- Lap tray of a powered wheelchair; carries a robotic arm and the chair's joystick. 50 a year.
- Datum: middle of the width, level with the arm's axis; y toward the user.
- Rests on the chair's two armrests: pads 53 wide, middles at x ±214, y −55 to 440.
- Arm base: centre (194, 0), 200 mm across. Four M5 bolts on a 170 circle at 45°, into pronged nuts with 6.4 × 8 barrels. Ten base screws must be reachable from below: four on a 129.5 circle from 22.5°, six on a 109 circle from 0°.
- Joystick body, from below: 66 wide, y 140 to 319, with 6 mm corners; 3 mm wood screws at x ±44, y 165 and 300.
- Two battens underneath, x ±256 to ±290, y 88 to 503; seven 4 mm wood screws each at x ±268, y 118 to 448. The battens, and a 12 mm wall along the inner edge of each, y 88 to 478, are also glued to the tray, on bare wood.
- The user's trunk, an oval 320 wide and about 220 deep, comes up to y = 350.
- Load: 14 Nm tilting at the arm base.
- Width at most 660. Spilt drinks, bare forearms.

The tray has to spread a tilting load and take wood screws from below, so I use 15 mm plywood, routed and painted. The glued strips underneath are masked from the paint: x ±256 to ±290 from y 88 to 503 for the battens, and x ±244 to ±256 from y 88 to 478 for the walls. The bolt rows are 120 mm apart, and 14 Nm pulls 14 / 0.12 / 2 = 58 N on each of two nuts, which is little for plywood.

Fifteen millimetres also gives the screws depth. Pilots go in 11.5 mm plus the drill's point, and about 2.7 mm of wood stays closed above them.

The sheet is 596 mm wide, just past the battens. A bay 360 wide with 120 mm corners takes the trunk. It starts at y = 338 and leaves an 18.5 mm strip behind the joystick window, the weakest place. The window has 0.5 mm of play all round.

Ten 7.5 mm holes let a key reach the base screws with the arm in place. Two of them, at (221, ±47), lie over an armrest, so the tray comes off the chair first. Holes, window and outline are routed from below in one clamping. The edges are rounded to 5 mm for the forearms, for which the sheet is turned over once.

CAD program (CadQuery, mm):

```python
"""Tray."""

import math
import cadquery as cq

SIDES = (1, -1)
T_NUT_D = 6.4
TRAY_T = 15
TRAY_W = 596
TRAY_EDGE = 5
TRAY_X, TRAY_FRONT, TRAY_BACK, TRAY_CORNER = -194, -138, 535, 40
BAY_W, BAY_FRONT, BAY_CORNER = 360, 338, 120
CHANNEL_X, CHANNEL_FRONT = 256, 88  # the battens' inner edge and front end, from the datum
BATTEN_SCREW_X, BATTEN_SCREWS = 12, range(30, 400, 55)  # from the batten's inner edge, and from its front end
WOOD_PILOT = {3: 2.1, 3.5: 2.5, 4: 2.8}
TRAY_PILOT_DEPTH = 11.5
KEY_WAY_D = 7.5  # a key reaches the arm base's screws with the arm in place
STICK_Y = 290
KEYPAD_W, KEYPAD_SPAN = 66, (-150, 29)  # along y, from the stick
STICK_SCREWS = [(s * 44, y) for s in SIDES for y in (-125, 10)]
BOLT_CIRCLE = 170
DRUM_SCREW_CIRCLE = 129.5
POST_CIRCLE = 109


def circle(d, angles):
    return [(d / 2 * math.cos(math.radians(a)), d / 2 * math.sin(math.radians(a))) for a in angles]


def drilled(points, z, d, depth):
    """Blind holes, upward from z, that end in the drill's point."""
    drill = (
        cq.Workplane("XZ")
        .polyline([(0, 0), (d / 2, 0), (d / 2, depth), (0, depth + 0.3 * d)])
        .close()
        .revolve(360, (0, 0), (0, 1))
        .val()
    )
    return cq.Workplane("XY", origin=(0, 0, z)).pushPoints(points).eachpoint(lambda loc: drill.moved(loc))


def about_y(half):
    return [*half, *[(-x, y) for x, y in reversed(half)]]


DECK_SCREWS = circle(POST_CIRCLE, range(0, 360, 60))
BOLTS = circle(BOLT_CIRCLE, range(45, 360, 90))
DRUM_SCREWS = circle(DRUM_SCREW_CIRCLE, (22.5, 112.5, 202.5, 292.5))


def tray_window(gap=0.5):
    return (
        cq.Workplane("XY")
        .center(0, STICK_Y + sum(KEYPAD_SPAN) / 2)
        .rect(KEYPAD_W + 2 * gap, KEYPAD_SPAN[1] - KEYPAD_SPAN[0] + 2 * gap)
        .extrude(-TRAY_T)
        .edges("|Z")
        .fillet(6 + gap)
    )


TRAY_BOLTS = [(x - TRAY_X, y) for x, y in BOLTS]
KEY_WAYS = [(x - TRAY_X, y) for x, y in [*DRUM_SCREWS, *DECK_SCREWS]]
TRAY_PILOTS = {4: [(s * (CHANNEL_X + BATTEN_SCREW_X), CHANNEL_FRONT + y) for s in SIDES for y in BATTEN_SCREWS],
               3: [(x, STICK_Y + y) for x, y in STICK_SCREWS]}

tray = (
    cq.Workplane("XY")
    .polyline(about_y([(TRAY_W / 2, TRAY_FRONT), (TRAY_W / 2, TRAY_BACK), (BAY_W / 2, TRAY_BACK), (BAY_W / 2, BAY_FRONT)]))
    .close()
    .extrude(-TRAY_T)
    .edges("|Z")
    .filter(lambda e: abs(e.Center().y - BAY_FRONT) > 1)
    .fillet(TRAY_CORNER)
    .edges("|Z")
    .filter(lambda e: abs(e.Center().y - BAY_FRONT) < 1)
    .fillet(BAY_CORNER)
    .faces("<Z or >Z")
    .edges()
    .fillet(TRAY_EDGE)
    .cut(tray_window())
)
tray = tray.cut(cq.Workplane("XY").pushPoints(TRAY_BOLTS).circle(T_NUT_D / 2).extrude(-TRAY_T))
tray = tray.cut(cq.Workplane("XY").pushPoints(KEY_WAYS).circle(KEY_WAY_D / 2).extrude(-TRAY_T))
for screw, points in TRAY_PILOTS.items():
    tray = tray.cut(drilled(points, -TRAY_T, WOOD_PILOT[screw], TRAY_PILOT_DEPTH))

result = tray
```
